- What it does: closes the battery bay in the back of a children's toy and keeps three AA cells in place when it falls from 0.85 m.
- Datum: middle of the bay's opening, which is 57.2 mm wide and 44.8 mm high.
- Round the opening is a recess 59.5 by 47.1 mm and 1.6 mm deep, with a tongue upward at the middle, 8.3 mm wide and 5.2 mm high.
- An M2.5 threaded insert sits 25.7 mm above the datum. Its screw has a 1.8 mm waist, 5 mm long, under the head.
- Below the recess, two windows 7.4 mm wide, 14 mm either side of the middle, run about 2.4 mm under the wall.
- The cells' outer sides lie 1.7 mm below the recess's floor.
- A child must not open it without a tool, and the screw must stay with it.
- 120,000 needed a year.

One screw is quickest for parents, so the other edge must hold by shape. Two hooks, 7 mm wide and 1.3 mm thick, reach 1.4 mm past the lower edge into the windows. The door tips in and a single M2.5 screw in the tongue shuts it.

The plate is 1.6 mm ABS, flush with the back, and 0.2 mm smaller than its recess on each side. It rests on a ledge about 1 mm wide all round, except at the hooks, so a push in the middle doesn't drive it into the bay.

The screw hole is 2.05 mm, smaller than the 2.5 mm thread and larger than the 1.8 mm waist. The screw is turned through once and then stays in the door.

Two ribs, 1.1 mm thick, stand 1.6 mm into the bay across all three cells and keep them from jumping off their contacts. Hooks and ribs lie on the inner face, so an injection mould forms them in one shot.

The model, in FreeCAD:

```python
"""Battery door. x runs across the back, y out of it and z up.
The middle of the bay's opening lies at x = 0, y = 34.9, z = 144.6."""

import FreeCAD as App
import Part
from FreeCAD import Vector

WALL = 1.6
RIB = 1.1
PACK_Y = 36.5
BAY_X = 28.4
BAY_LOW = 122.4
BAY_HIGH = 166.8
DOOR_LAP, DOOR_SCREW_Z = 1.2, 170.3  # the first is the lap over the bay's size at its floor; 0.95 is left at its wider opening
DOOR_LOW = BAY_LOW - DOOR_LAP
DOOR_HOLE_D = 2.05
CELL_Y = 26
HOOK_X, HOOK_W = 14, 7
INSET = 0.05


def box(x0, x1, y0, y1, z0, z1):
    return Part.makeBox(x1 - x0, y1 - y0, z1 - z0, Vector(x0, y0, z0))


def edges_along_y(shape, above):
    """The edges through the door's thickness that lie higher than above."""
    middle = PACK_Y - WALL / 2
    return [e for e in shape.Edges if abs(e.CenterOfMass.y - middle) < 0.01 and e.CenterOfMass.z > above]


inner = PACK_Y - WALL
x, high = BAY_X + DOOR_LAP - INSET, BAY_HIGH + DOOR_LAP - INSET

plate = box(-x, x, inner, PACK_Y, DOOR_LOW + INSET, high)
plate = plate.makeFillet(1.5 - INSET, edges_along_y(plate, DOOR_LOW - 1))

tab = box(-4 + INSET, 4 - INSET, inner, PACK_Y, high - 5, DOOR_SCREW_Z + 2.9 - INSET)
tab = tab.makeFillet(3 - INSET, edges_along_y(tab, high))

parts = [tab]
for s in (1, -1):
    parts.append(box(s * HOOK_X - HOOK_W / 2, s * HOOK_X + HOOK_W / 2, inner - 1.3, inner, DOOR_LOW - 1.4, BAY_LOW + 2.5))
    parts.append(box(s * HOOK_X - RIB / 2, s * HOOK_X + RIB / 2, CELL_Y + 7.3, inner + 0.5, BAY_LOW + 4, BAY_HIGH - 3))  # ribs keep the cells down

door = plate.multiFuse(parts)
door = door.cut(Part.makeCylinder(DOOR_HOLE_D / 2, 10, Vector(0, 30, DOOR_SCREW_Z), Vector(0, 1, 0)))

result = door.removeSplitter()
Part.show(result)
```
